Inside a robot's elbow, a 2.2 kg servo motor drives a pulley 69.9 mm below it by a toothed belt. This piece carries the motor and lets the belt be tensioned. Datum: the motor's axis; x across, y up.

- Motor face: 60 mm square, pilot Ø50 x 3, four M5 on a 70 mm circle at 45°, with screws from the motor's side.
- Housing: four bosses Ø15 with M5 threads at (±41, -17) and (±41, 9).
- The motor must move 1.5 mm up and down from its middle position.
- The roof's underside is at y 34, with two 3.4 mm holes at x ±34, through which a fitter can draw the motor up.
- Side walls at x ±51.
- Motor and carrier slide in from behind, past posts Ø14 at (±48, 31).
- Belt pull: up to 300 N, downward.
- 300 a year.

The belt's pull has to be held square to the pulley, so a stiff flat plate is enough. I laser-cut it from 6 mm S235, then bore the pilot and tap the threads on the mill. Six millimetres lets the motor's M5 x 12 screws engage 5 mm of thread, one diameter.

Four vertical slots, 5.5 mm wide with 3 mm between their end centres, give the 1.5 mm each way. Two M3 threads, 11 mm deep, enter the top edge at x ±34. Screws through the roof pull on them, so the fitter sets the tension before he locks the slots.

The plate is 96 mm wide and clears each side wall by 3 mm. Above y 18 it narrows to about 77 mm, because full-width corners would strike the two posts on the way in. Its top edge at y 30 leaves 4 mm under the roof for the upward travel.

The part in OpenSCAD (millimetres):

```openscad
/* J4 motor plate. */

$fn = 96;
eps = 0.01;

// M3
PITCH_M3 = 0.5;
TAP_DRILL_M3 = 2.5;
// M5
CLEARANCE_M5 = 5.5;

// AC servo motor
SMALL_SQUARE = 60;
SMALL_PILOT = 50;
SMALL_PCD = 70;
SMALL_SCREW = 5;

MOTOR_PLATE = 6;
SLOT_TRAVEL = 3;
J4_PLATE_SCREWS = [[-41, -17], [41, -17], [41, 9], [-41, 9]];
J4_DRAW = 34;  // two screws in the roof, this far off the middle, draw the motor plate up and tension the belt
J4_DRAW_THREAD = 11;
MOTOR_PLATE_LEAD = 0.5;

// x, y, corner radius
J4_PLATE_SHAPE = [
    [-48, -30, 4], [48, -30, 4], [48, 18, 4], [39, 18, 2],
    [38, 30, 1], [-38, 30, 1], [-39, 18, 2], [-48, 18, 4]
];

function unit(v) = v / norm(v);
function xy(p) = [p[0], p[1]];

// Arc of radius r in the corner p between its neighbours a and b
function corner_arc(a, p, b, r) =
    let (
        u = unit(a - p),
        v = unit(b - p),
        half = acos(u * v) / 2,
        centre = p + unit(u + v) * r / sin(half),
        start = p + u * r / tan(half) - centre,
        first = atan2(start[1], start[0]),
        sweep = sign(cross(v, u)) * (180 - 2 * half),
        steps = ceil($fn * abs(sweep) / 360)
    )
    [for (i = [0 : steps])
        let (angle = first + sweep * i / steps)
        centre + r * [cos(angle), sin(angle)]];

// A closed outline through (x, y, corner radius)
module outline(points) {
    n = len(points);
    polygon([
        for (i = [0 : n - 1])
            each corner_arc(xy(points[(i + n - 1) % n]), xy(points[i]),
                            xy(points[(i + 1) % n]), points[i][2])
    ]);
}

module slots(points) {
    for (p = points)
        translate(p)
            hull()
                for (way = [-1, 1])
                    translate([0, way * SLOT_TRAVEL / 2])
                        circle(d = CLEARANCE_M5);
}

// The motor's pilot seat, with its lead-in at the underside
module motor_plate_bore() {
    r = SMALL_PILOT / 2;
    rotate_extrude($fn = 192)
        polygon([
            [0, -eps],
            [r + MOTOR_PLATE_LEAD, -eps],
            [r + MOTOR_PLATE_LEAD, 0],
            [r, MOTOR_PLATE_LEAD],
            [r, MOTOR_PLATE + eps],
            [0, MOTOR_PLATE + eps]
        ]);
}

module motor_plate_holes() {
    for (k = [0 : 3])
        rotate(45 + 90 * k)
            translate([SMALL_PCD / 2, 0, -1])
                cylinder(d = SMALL_SCREW, h = MOTOR_PLATE + 2);
}

// Blind M3 thread down from z = 0, with its tap drill below
module tapped_m3(length) {
    r = TAP_DRILL_M3 / 2;
    depth = length + 3 * PITCH_M3;
    rotate_extrude()
        polygon([
            [0, 0.5],
            [3 / 2, 0.5],
            [3 / 2, -length],
            [r, -length],
            [r, -depth],
            [0, -depth - 0.6 * r]
        ]);
}

module j4_draw_holes() {
    for (way = [-1, 1])
        translate([way * J4_DRAW, SMALL_SQUARE / 2, MOTOR_PLATE / 2])
            rotate([-90, 0, 0])
                tapped_m3(J4_DRAW_THREAD);
}

difference() {
    linear_extrude(MOTOR_PLATE)
        difference() {
            outline(J4_PLATE_SHAPE);
            slots(J4_PLATE_SCREWS);
        }
    motor_plate_bore();
    motor_plate_holes();
    j4_draw_holes();
}
```
